- Holds a loose 10 mm acetal ball, on which the front of a light classroom robot rolls in any direction.
- Datum: the centre of a 13 mm round hole, at the underside of an acrylic plate 3 mm thick (3.2 at most).
- The ball's centre lies 8.5 mm below the datum, and the floor 13.5 mm below.
- Track joints step by 1 mm, so keep everything but the ball at least 1.5 mm off the floor.
- A circuit board ends 7.8 mm from the hole's axis, between 2 and 3.6 mm under the plate.
- Load: 0.7 N upwards from the ball, and 0.5 N sideways at a joint.
- Pupils fit ball and housing by hand, without tools.
- Indoor use; 2,000 a year.

Fitting without tools calls for two snaps, one for the ball and one for the plate, so the material must stretch and recover. Injection-moulded HDPE does, and slides well on acetal.

The socket has 0.1 mm of play round the ball. Its lip is 9.7 mm across, so the ball stretches it by 3%. Stripping the lip off the mould's 10.2 mm core takes 5%, which is why slides form the whole outside and draw first: the lip then has room to spread. It ends 2.4 mm above the floor.

A 16 mm flange bears on the plate's underside and takes the ball's load. Above it, a hollow 12.9 mm plug fills the hole. Two nubs stand 0.3 mm past the hole's edge, 3.25 mm up, and so clear the thickest plate. Their 20° ramps squeeze the thin plug oval on the way in. The socket's wall stays within 6.2 mm of the axis, clear of the circuit board. A 4 mm window opens the crown above the ball.

The part in FreeCAD (millimetres):

```python
"""Caster housing."""

import math
import FreeCAD as App
import Part
from FreeCAD import Vector

ROOT_R = 0.4  # in the inside corners of mouldings
TYRE_D = 43
AXLE_Z = TYRE_D / 2
LEAD_IN = 0.3
MOTOR_H = 10
PLATE_T = 3
DECK_Z = AXLE_Z - MOTOR_H / 2
UNDER_Z = DECK_Z - PLATE_T
CASTER_HOLE = 13
CUP_D, CUP_FLOOR_D, CUP_FLOOR_Z, WINDOW_D, CROWN_D, CROWN_Z = 11.2, 10.4, -4, 4, 6.4, -2.7
CASTER_PLAY, FLANGE_D, FLANGE_T = 0.1, 16, 1.2
NUB, NUB_W, NUB_LAND, NUB_RAMP = 0.3, 2.5, 0.1, 20  # two nubs snap over the deck: barb, width, land and the lead-in's angle
NUB_Z = PLATE_T + 0.25
CUP_TOP = 4.4
BALL_D, BALL_PLAY, LIP_D, LIP_L, SOCKET_D, SOCKET_END_D = 10, 0.1, 9.7, 1, 12.4, 12
BALL_Z = BALL_D / 2 - UNDER_Z
ORIGIN, Z_AXIS = Vector(0, 0, 0), Vector(0, 0, 1)


def corner_arc(before, corner, after, radius):
    """Start, middle and end of the arc that rounds a corner."""
    u = (before - corner).normalize()
    v = (after - corner).normalize()
    half = u.getAngle(v) / 2
    bisector = (u + v).normalize()
    setback = radius / math.tan(half)
    middle = corner + bisector * (radius / math.sin(half) - radius)
    return corner + u * setback, middle, corner + v * setback


plug_r, nub_r, seat_r = (CASTER_HOLE - CASTER_PLAY) / 2, CASTER_HOLE / 2 + NUB, BALL_D / 2 + BALL_PLAY
lip_z = BALL_Z - math.sqrt(seat_r**2 - (LIP_D / 2) ** 2)
window_z = BALL_Z + math.sqrt(seat_r**2 - (WINDOW_D / 2) ** 2)

points = [Vector(x, 0, z) for x, z in (
    (WINDOW_D / 2, window_z), (WINDOW_D / 2 + 0.1, CROWN_Z), (CROWN_D / 2, CROWN_Z), (CUP_FLOOR_D / 2 - 1, CUP_FLOOR_Z), (CUP_FLOOR_D / 2, CUP_FLOOR_Z),
    (CUP_D / 2, CUP_TOP), (plug_r - LEAD_IN / 2, CUP_TOP), (plug_r, CUP_TOP - 2 * LEAD_IN), (plug_r, 0),  # hollow plug
    (FLANGE_D / 2, 0), (FLANGE_D / 2, -FLANGE_T), (SOCKET_D / 2, -FLANGE_T),  # flange
    (SOCKET_END_D / 2, lip_z - LIP_L), (LIP_D / 2 + LEAD_IN, lip_z - LIP_L), (LIP_D / 2, lip_z),  # lip with its lead-in
)]
socket_root = Vector(SOCKET_D / 2, 0, -FLANGE_T)

edges = []
start = points[0]
for before, corner, after in zip(points, points[1:], points[2:]):
    if abs(corner.z - CUP_FLOOR_Z) < 0.01 or (corner - socket_root).Length < 0.01:
        first, middle, last = corner_arc(before, corner, after, ROOT_R)
        edges.append(Part.LineSegment(start, first).toShape())
        edges.append(Part.Arc(first, middle, last).toShape())
        start = last
    else:
        edges.append(Part.LineSegment(start, corner).toShape())
        start = corner
edges.append(Part.LineSegment(start, points[-1]).toShape())
edges.append(Part.Arc(points[-1], Vector(seat_r, 0, BALL_Z), points[0]).toShape())
section = Part.Face(Part.Wire(edges))
housing = section.revolve(ORIGIN, Z_AXIS, 360)

# the thin wall goes oval to let the nubs through the plate
root_r, ramp_z = CUP_D / 2 + LEAD_IN, NUB_Z + NUB_LAND
nub_points = [Vector(0, y, z) for y, z in (
    (root_r, NUB_Z), (nub_r, NUB_Z), (nub_r, ramp_z),
    (nub_r - (CUP_TOP - ramp_z) * math.tan(math.radians(NUB_RAMP)), CUP_TOP), (root_r, CUP_TOP),
)]
nub = Part.Face(Part.makePolygon(nub_points + nub_points[:1]))
ring = nub.revolve(ORIGIN, Z_AXIS, 360)  # its seam lies on y, clear of the nubs
nubs = ring.common(Part.makeBox(FLANGE_D, NUB_W, CUP_TOP, Vector(-FLANGE_D / 2, -NUB_W / 2, 0)))

result = housing.fuse(nubs).removeSplitter()
Part.show(result)
```
